The table of a welding machine stands on this piece, which bridges two parallel steel tubes 369.25 mm apart, face to face, in a welded stand. With x from the middle between the tubes and y from the beam axis toward the rear, two blocks of 50 x 100 mm stand on it, centred at x -150.5 and 69.5, y -65, each held by M8 screws from below at y -100 and -30; the surface must reach from y -150 to at least y 205 and lie 2 mm under the tubes' tops, to take a rubber mat, while cross tubes beneath can be set to suit. With the table run out to one side and the work at its edge, one block presses down with about 1,000 N and the other pulls up with 300 N; 100 a year are needed, for a shop with spatter and dust.

Stiffness decides this piece, because any sag tilts the work under the beam. The worst case is 1,000 N on the block at x 69.5, which stands farthest from a tube.

I take S235 plate of 12.7 mm. Counting only a strip 100 mm wide, resting freely on both tubes, it bends 1,000 x 254² x 115² / (3 x 205,000 x 17,070 x 369) = 0.2 mm. The rest of the plate helps, so the real figure is lower. A 6 mm plate would bend over nine times as much.

The plate is 369.25 mm wide and fills the gap, so it can be welded along both tubes. It runs from y -150 to 231, which gives it a cross tube to rest on at each end.

The outline is laser-cut. Four plain 9 mm holes, drilled in a jig, take the M8 screws and leave 1 mm to shift the blocks.

The model, in CadQuery:

```python
"""Deck."""

import cadquery as cq


def pair(half, middle=0):
    return [middle - half, middle + half]


CLEAR = {3: 3.4, 4: 4.5, 5: 5.5, 6: 6.6, 8: 9, 10: 11}
TUBE = 31.75
STAND_XS = [-114, 287]
STAND_FRONT = -150
DECK_BACK = 231
STAND_MIDDLE = sum(STAND_XS) / 2
STAND_CROSS_L = STAND_XS[1] - STAND_XS[0] - TUBE
DECK_T = 12.7
RISER_X = 110
RISER_BOLT_Y = 35
X_SLIDE_X = 46
X_SLIDE_Y = -65

RISER_BOLTS = [
    (x, y)
    for x in pair(RISER_X, X_SLIDE_X - STAND_MIDDLE)
    for y in pair(RISER_BOLT_Y, X_SLIDE_Y)
]

deck = (
    cq.Workplane("XY")
    .moveTo(0, STAND_FRONT)
    .box(STAND_CROSS_L, DECK_BACK - STAND_FRONT, DECK_T, centered=(True, False, False))
    .pushPoints(RISER_BOLTS)
    .circle(CLEAR[8] / 2)
    .cutBlind(DECK_T)
)

result = deck
```
